- 20,000 a year, one on each end of two earth cores in a flexible busbar trunking length.
- Bonds its core to the bare floor of a galvanised steel channel, 0.8 mm thick, at a 4.5 mm hole. That floor and the hole's centre are the datum.
- Core: 16 mm² of fine strands, 5.5 mm across; 6.8 mm over its insulation. Its axis passes 2.5 mm above the hole's centre and climbs from the floor at 25°.
- The channel's side wall stands 4.7 mm from the hole's centre.
- A rubber collar of 6.7 mm bore must close round the terminal, 4.1 to 7.1 mm up the axis from the hole.
- One terminal is fitted first and drawn through the trunking with its core. The narrowest passage is 9.6 x 14 mm, and a sleeve adds 0.6 mm all round.
- Carries fault current only. Water can reach the cable side of the collar.

The terminal must go through the 9.6 mm passage with its core, so it is a slim bar with a barrel at one end.

- **Barrel.** It is 7.5 mm across, or 8.7 mm with its sleeve. The 5.5 mm bore leaves 0.785 x (7.5² - 5.5²) = 20 mm² of copper, more than the core's 16 mm². The bore is blind, 10 mm deep, so water can't pass along the strands and through the terminal to its seat. Its round outside stretches the collar by 0.4 mm a side.
- **Foot.** It is 7.6 mm square and bevelled at 25°, so it lies flat on the channel while the barrel points along the core. The seat is about 7.6 x 7.6 mm.
- **Thread.** An M4 hole is tapped square to the seat, through at least 5.7 mm of copper. No nut has to be held inside the trough.

Copper ETP crimps and conducts well. Cold heading forms foot and barrel with little waste at 20,000 a year; the bevel is then milled and the hole drilled and tapped. Tin keeps the bare copper off the galvanised steel, whose zinc would corrode against it.

The model, in CadQuery:

```python
"""Earth terminal. A closed crimp barrel along x, slim enough to be drawn through the trunking. Its foot is bevelled to lie on the channel's floor.

The origin lies on the barrel's axis, 3 mm along the channel from the hole's centre and 3.9 mm above the floor, which is on the +y side, tilted 25 degrees.
"""

import cadquery as cq

THICK = 20
DEPTH = 27.5
FRONT = -THICK / 2
CHANNEL_T = 0.8
BACK_STRAP_T = 1.5
BACK_Y = FRONT + DEPTH - BACK_STRAP_T   # outside of the trough
FLOOR_Y = BACK_Y - CHANNEL_T
EARTH_SCREW = (100, 33.5)
M4 = 4
EARTH_STRANDS_D = 5.5
EARTH_AT, EARTH_RISE = (103, 11.3), 25  # a point on the terminal's axis, x along the channel and y toward its floor; degrees that the axis climbs from the floor
TERMINAL_W, FOOT_S = 7.6, (-8, 0.8)     # its square foot: across, and along that axis
BARREL_D, BARREL_S = 7.5, (FOOT_S[1], 11.5)                 # its round barrel, 20 mm2
CRIMP_S, BARREL_LEAD = (1.5, BARREL_S[1]), 0.3              # the barrel's bore is blind, so that no water passes through it to the seat
EARTH_AXIS = cq.Location((*EARTH_AT, 0), (0, 0, 1), -EARTH_RISE)
FAR = 200                               # for cuts that go right through


def size(span):
    return abs(span[1] - span[0])


floor = (
    cq.Workplane("XY", origin=(0, FLOOR_Y, 0))
    .box(FAR, FAR, 2 * FAR, centered=(False, False, True))
)
screw = (
    cq.Workplane("XZ", origin=(EARTH_SCREW[0], 0, 0))
    .circle(M4 / 2)
    .extrude(FAR, both=True)
)

terminal = (                            # without the marks of the crimping dies
    cq.Workplane("YZ", origin=(FOOT_S[0], 0, 0))
    .rect(TERMINAL_W, TERMINAL_W)
    .extrude(size(FOOT_S))
    .faces(">X").workplane()
    .circle(BARREL_D / 2)
    .extrude(size(BARREL_S))
    .faces(">X").workplane()
    .cskHole(EARTH_STRANDS_D, EARTH_STRANDS_D + 2 * BARREL_LEAD, 90, size(CRIMP_S))
    .cut(floor.val().moved(EARTH_AXIS.inverse))
    .cut(screw.val().moved(EARTH_AXIS.inverse))
)

result = terminal
```
